Twenty of these wearing faces, in two rows of ten, touch the steel that a lifting magnet carries; at 60 magnets a year that makes 1,200. Each is fixed under a steel core 95 mm square, which has two M10 threads, 21 mm deep, 28 mm either side of its centre along the row. Shoes stand at 115 mm pitch both ways, so each centre is 57.5 mm from the line between the rows. Flat plate lies across all of them, and their faces must share one plane within 0.05 mm. Round bars of 200 to 600 mm lie along the line between the rows. Each shoe must pass enough flux to pull 9 kN on plate, at no more than 2 T in its face. Expect scale, rain and scraping.

Flux calls for mild steel, and the face will be scraped, so the shoe is a separate S235 block, 95 mm square to match its core and 25 mm thick. It is sawn, milled and screwed on. All twenty are then ground together in place, since separate blocks wouldn't share a plane within 0.05 mm.

The side toward the other row is bevelled, rising 6 mm over 30 mm, or 11°. The two rows make a shallow V whose flanks run from 10 to 40 mm off the middle and are tangent to bars up to about 400 mm. A wider bevel would take flat face from plate work: what remains, less the bores, is 5,660 mm², which pulls 9 kN at 2 T.

Two M10 screws sit in bores 18 mm wide and 11 mm deep. Their 10 mm heads lie 1 mm under the face, which is also the limit for regrinding.

CAD program (FreeCAD, mm):

```python
"""Pole shoe. Its bevel is on the -Y side."""

import FreeCAD as App
import Part
from FreeCAD import Vector

CLEAR = {3: 3.4, 4: 4.5, 5: 5.5, 6: 6.6, 8: 9, 10: 11, 12: 13.5, 16: 17.5}  # ISO 273 medium
POLE = 95
POLE_R = 4
SHOE_H = 25
VEE_W, VEE_H = 30, 6  # the two rows of shoes make a shallow V, whose flanks lie close to a round bar
SHOE_SCREW_X, SHOE_BORE, SHOE_BORE_H = 28, 18, 11

shoe = Part.makeBox(POLE, POLE, SHOE_H, Vector(-POLE / 2, -POLE / 2, 0))
shoe = shoe.makeFillet(POLE_R, [e for e in shoe.Edges if e.BoundBox.ZLength > SHOE_H / 2])

vee = Part.makePolygon([
    Vector(-POLE / 2, -POLE / 2, VEE_H),
    Vector(-POLE / 2, -POLE / 2, 0),
    Vector(-POLE / 2, VEE_W - POLE / 2, 0),
    Vector(-POLE / 2, -POLE / 2, VEE_H),
])
shoe = shoe.cut(Part.Face(vee).extrude(Vector(POLE, 0, 0)))

for x in (-SHOE_SCREW_X, SHOE_SCREW_X):
    shoe = shoe.cut(Part.makeCylinder(CLEAR[10] / 2, SHOE_H + 2, Vector(x, 0, -1)))
    shoe = shoe.cut(Part.makeCylinder(SHOE_BORE / 2, SHOE_BORE_H + 1, Vector(x, 0, -1)))

result = shoe
Part.show(result)
```
